Tilting a welding positioner by hand needs a wheel that turns the head 7.5 degrees for each turn of a worm.
- Worm: single start, right hand, module 2, 26 mm pitch diameter, hardened steel, axis 61.1 mm from the wheel's axis.
- Seat: 30.05 mm shaft with an 8 x 7 x 18 mm key, against a flange.
- From that flange, the worm's middle lies at 12.5 mm and a fixed bar begins at 21.5 mm.
- Torque: 57 N m held for hours, moved now and then, greased.
- The gear is open to workshop dust.
- Backlash is set by moving the worm.
- Quantity: 600 a year.

7.5 degrees a turn from a single start means 48 teeth, 96.3 mm pitch diameter. The force on them is 57 / 0.0481 = 1,180 N.

I hob plain helical teeth at 4.4 degrees, the worm's lead angle, with no throat. The wheel then needs no exact sideways setting, but it touches the worm at points. The contact pressure, estimated at 1,700 MPa on one tooth, would crush bronze, so the wheel is C45 with hardened teeth.

The face is 14 mm wide. One tooth alone would see 1,180 / (14 × 2 × 0.4) = 105 MPa at its root. A hub 50 mm across and 5.5 mm long puts the middle of the teeth at 12.5 mm, over the worm, and the far face ends 2 mm short of the bar.

The 30 mm bore is an interference fit on the seat and has a broached keyway. A chamfer at the hub end leads it on.

CAD program (build123d, mm):

```python
"""Worm wheel. The teeth begin at z = 0; the hub's end, at z = -5.5, lies against the flange."""

import math
from build123d import *

TRUNNION_NECK = 30
MODULE, PRESSURE_ANGLE, WORM_BACKLASH = 2, 20, 0.04  # off each of the two
WHEEL_TEETH, WHEEL_W, WHEEL_HUB, WHEEL_HUB_L, WHEEL_KEY = 48, 14, 50, 5.5, (8, 7, 18)  # hardened helical teeth without a throat
WORM_PITCH_D = 26
WORM_ANGLE = math.degrees(math.asin(MODULE / WORM_PITCH_D))
WORM_LEAD = math.pi * MODULE / math.cos(math.radians(WORM_ANGLE))
WHEEL_PITCH_D = WHEEL_TEETH * WORM_LEAD / math.pi
BACKLASH = 0.15
KEY_SEAT = {5: (3, 2.3), 8: (4, 3.3)}  # DIN 6885: depth in the shaft and in the hub
TOP = (Align.CENTER, Align.CENTER, Align.MAX)


def polar(r, degrees):
    return r * math.cos(math.radians(degrees)), r * math.sin(math.radians(degrees))


def half_section(points):
    """The section of a round piece, from (diameter, z) corners."""
    with BuildSketch(Plane.XZ) as section:
        Polygon(*[(d / 2, z) for d, z in points], align=None)
    return section.sketch


def gear_outline(teeth, helix=0, backlash=BACKLASH):
    """Involute teeth with a gap on +x."""
    module = MODULE / math.cos(math.radians(helix))
    r, angle = module * teeth / 2, math.radians(PRESSURE_ANGLE)
    base, root, tip = r * math.cos(angle), r - 1.25 * MODULE, r + MODULE

    def flank(radius):
        roll = math.acos(min(base / radius, 1))
        return math.degrees((math.pi * module / 2 + backlash) / (2 * r) + math.tan(roll) - roll - math.tan(angle) + angle)

    low = max(base, root)
    radii = (low, (low + tip) / 2, tip)
    with BuildSketch() as outline:
        with BuildLine():
            for k in range(teeth):
                gap, following = 360 * k / teeth, 360 * (k + 1) / teeth
                ThreePointArc(*[polar(root, gap + side * flank(low)) for side in (-1, 0, 1)])
                for side in (-1, 1):
                    ThreePointArc(*[polar(radius, gap + side * flank(radius)) for radius in radii])
                    if low > root:
                        Line(polar(root, gap + side * flank(low)), polar(low, gap + side * flank(low)))
                ThreePointArc(polar(tip, gap + flank(tip)), polar(tip, (gap + following) / 2), polar(tip, following - flank(tip)))
        make_face()
    return outline.sketch


def keyway(bore, key):
    """DIN 6885 keyway of a hub, on +x."""
    with BuildSketch() as way:
        Rectangle(bore / 2 + KEY_SEAT[key[0]][1], key[0], align=(Align.MIN, Align.CENTER))
    return way.sketch


WHEEL_BORE = TRUNNION_NECK
WHEEL_TWIST = math.degrees(WHEEL_W * math.tan(math.radians(WORM_ANGLE)) / (WHEEL_PITCH_D / 2))

teeth = gear_outline(WHEEL_TEETH, WORM_ANGLE, WORM_BACKLASH)
with BuildPart() as wheel:
    loft([Location((0, 0, k * WHEEL_W), (0, 0, k * WHEEL_TWIST)) * teeth for k in (0, 1)], ruled=True)
    Cylinder(WHEEL_HUB / 2, WHEEL_HUB_L, align=TOP)
    revolve(half_section([(0, -WHEEL_HUB_L), (WHEEL_BORE + 2, -WHEEL_HUB_L), (WHEEL_BORE, 1 - WHEEL_HUB_L), (WHEEL_BORE, WHEEL_W), (0, WHEEL_W)]), Axis.Z, mode=Mode.SUBTRACT)
    extrude(keyway(WHEEL_BORE, WHEEL_KEY), WHEEL_W, both=True, mode=Mode.SUBTRACT)

result = wheel.part
```
